- Holds two circuit boards behind the arm of a motorised globe.
- Datum: on the base plate, below the middle of the arm's outer face; x to the right, y to the back, z up.
- Two M3 × 8 countersunk screws come up through the 4 mm plate at (17.5, 31.5) and (29.5, 31.5).
- Controller board, 28 × 48 × 1.6, upright: back face at y = 41, lower edge at z = 5, centred on x = 26. Screws at x = 15.5 and 36.5, z = 49.5.
- Driver board, 62.2 × 25.4 × 1.6, leaning 30° forward: lower edge at y = 67, z = 0.5, centred on x = 28. Screws at x = 36 and 56, 22.6 up the board.
- Both take 2.2 × 6.5 tapping screws; solder pins stand 1.4 out behind.
- A loose lead of three 1.2 mm wires passes at x = 16.5, z = 57 and must stay off nearby gears.
- Plugs are pushed on by hand, on the driver board only in its right half; 50 a year.

Two boards at different angles, with ribs behind them, would be awkward to bend from sheet; printed in PETG they share one base. The base is 4.6 mm thick, enough for the 4 mm melted-in inserts that take the plate's screws.

The controller stands against a 3.5 mm wall, on two ribs 2 mm proud, so its pins clear the wall by 0.6 mm. The driver lies on a sloping easel 6.5 mm thick, relieved by 2 mm behind the pins. The easel stands behind the board's right half, where the plugs are. It touches the board along the upper edge, at the screws, and on a rib behind the board's middle.

The bracket is printed on its base. Where wall and easel reach out past the base, their undersides slope steeply up to 14 mm, so they need no support. An open eye on top of the wall holds the loose lead: it is 5 mm across, with a 1.6 mm slit that lets the 1.2 mm wires in edgewise.

The part in build123d (millimetres):

```python
"""Board bracket. A wall for the controller and an easel for the driver on one base."""

import math
from build123d import *

TOP = (Align.CENTER, Align.CENTER, Align.MAX)
TAPPING_PILOT = 1.8
INSERT_D = 4
BRACKET_HOLES = [(17.5, 31.5), (29.5, 31.5)]
DRIVER_W = 25.4
DRIVER_LEAN = 30
DRIVER_X, DRIVER_Y, DRIVER_Z = 28, 67, 0.5
DRIVER_CORNER_HOLES = [(sx * 28, sy * 9.9) for sx in (-1, 1) for sy in (-1, 1)]
DRIVER_SCREWS = [DRIVER_CORNER_HOLES[1], (-8, 9.9)]
CONTROLLER_W, CONTROLLER_H = 28, 48
CONTROLLER_X, CONTROLLER_Y, CONTROLLER_Z = 26, 41, 5
CONTROLLER_SCREWS = [(sx * 10.5, 20.5) for sx in (-1, 1)]
BRACKET_T, BRACKET_WALL, BRACKET_STANDOFF, BRACKET_RIB_W = 4.6, 3.5, 2, 6
BRACKET_WALL_W = CONTROLLER_W - 1
BRACKET_PLAN = [(12.5, 27), (34, 27), (53, 57), (53, 60), (26, 60), (18, 42), (12.5, 35.5)]
BRACKET_EASEL_T, BRACKET_RELIEF, BRACKET_LAND = 6.5, 2, 5
BRACKET_EASEL_END, BRACKET_CORBEL_Z = 59.5, 14
BRACKET_EYE_Z, BRACKET_EYE_W = 57, 8  # holds the spin servo's lead away from the gears
BRACKET_EYE_D, BRACKET_EYE_SLIT = 5, 1.6  # the lead slips in edgewise
BRACKET_EYE_X = CONTROLLER_X - (BRACKET_WALL_W - BRACKET_EYE_W) / 2
DRIVER_SEAT = Pos(DRIVER_X, DRIVER_Y, DRIVER_Z) * Rot(DRIVER_LEAN - 90, 0, 180) * Pos(0, DRIVER_W / 2, 0)
CONTROLLER_SEAT = Pos(CONTROLLER_X, CONTROLLER_Y, CONTROLLER_Z) * Rot(-90, 0, 180) * Pos(0, CONTROLLER_H / 2, 0)

wall_y = CONTROLLER_Y - BRACKET_STANDOFF
right, left, waist, edge = (x for x, _ in BRACKET_PLAN[3:])
lean = math.radians(DRIVER_LEAN)

def on_easel(up, behind):
    return DRIVER_Y - up * math.sin(lean) - behind * math.cos(lean), DRIVER_Z + up * math.cos(lean) - behind * math.sin(lean)

def on_plate(behind):
    return DRIVER_Y + DRIVER_Z * math.tan(lean) - behind / math.cos(lean), 0

land = DRIVER_W - BRACKET_LAND
with BuildPart() as bracket:
    with BuildSketch():
        Polygon(*BRACKET_PLAN, align=None)
    extrude(amount=BRACKET_T)
    # Controller: a wall with a rib behind each long edge of the board
    with Locations((CONTROLLER_X, wall_y, 0)):
        Box(BRACKET_WALL_W, BRACKET_WALL, CONTROLLER_Z + CONTROLLER_H, align=(Align.CENTER, Align.MAX, Align.MIN))
    with Locations(*[(CONTROLLER_X + x, wall_y, 0) for x, _ in CONTROLLER_SCREWS]):
        Box(BRACKET_RIB_W, BRACKET_STANDOFF, CONTROLLER_Z + CONTROLLER_H, align=(Align.CENTER, Align.MIN, Align.MIN))
    with BuildSketch(Plane.XZ.offset(BRACKET_WALL - wall_y)):
        Polygon((edge, 0), (waist, 0), (waist, BRACKET_T), (edge, BRACKET_CORBEL_Z), align=None)
    extrude(amount=-DRIVER_Y, mode=Mode.SUBTRACT)
    # Open guide eye on top of the wall
    with BuildSketch(Plane.XZ.offset(-wall_y)), Locations((BRACKET_EYE_X, BRACKET_EYE_Z)):
        Circle(BRACKET_EYE_W / 2)
        Rectangle(BRACKET_EYE_W, BRACKET_EYE_W, align=(Align.CENTER, Align.MAX))
        Circle(BRACKET_EYE_D / 2, mode=Mode.SUBTRACT)
        Rectangle(BRACKET_EYE_SLIT, BRACKET_EYE_W, align=(Align.CENTER, Align.MIN), mode=Mode.SUBTRACT)
    extrude(amount=BRACKET_WALL)
    # Driver: a land behind its upper edge, a relief for its pins, and a rib behind its middle
    with BuildSketch(Plane.YZ.offset(left)):
        Polygon(on_plate(BRACKET_EASEL_T), on_plate(BRACKET_RELIEF), on_easel(land - 1, BRACKET_RELIEF), on_easel(land, 0),
                on_easel(DRIVER_W, 0), on_easel(DRIVER_W, BRACKET_EASEL_T), align=None)
    extrude(amount=BRACKET_EASEL_END - left)
    with BuildSketch(Plane.XZ):
        Polygon((right, 0), (BRACKET_EASEL_END, 0), (BRACKET_EASEL_END, BRACKET_CORBEL_Z), (right, BRACKET_T), align=None)
    extrude(amount=-DRIVER_Y, mode=Mode.SUBTRACT)
    with BuildSketch(Plane.YZ.offset(left)):
        Polygon(on_plate(BRACKET_EASEL_T), (on_easel(2, 0)[0], 0), on_easel(2, 0), on_easel(DRIVER_W, 0), on_easel(DRIVER_W, BRACKET_EASEL_T), align=None)
    extrude(amount=2 * (DRIVER_X - left))
    with Locations(*[CONTROLLER_SEAT * Pos(at) for at in CONTROLLER_SCREWS], *[DRIVER_SEAT * Pos(at) for at in DRIVER_SCREWS]):
        Cylinder(TAPPING_PILOT / 2, BRACKET_EASEL_T, align=TOP, mode=Mode.SUBTRACT)
    with Locations(*[(x, y, BRACKET_T) for x, y in BRACKET_HOLES]):
        Hole(INSERT_D / 2, BRACKET_T)

result = bracket.part
```
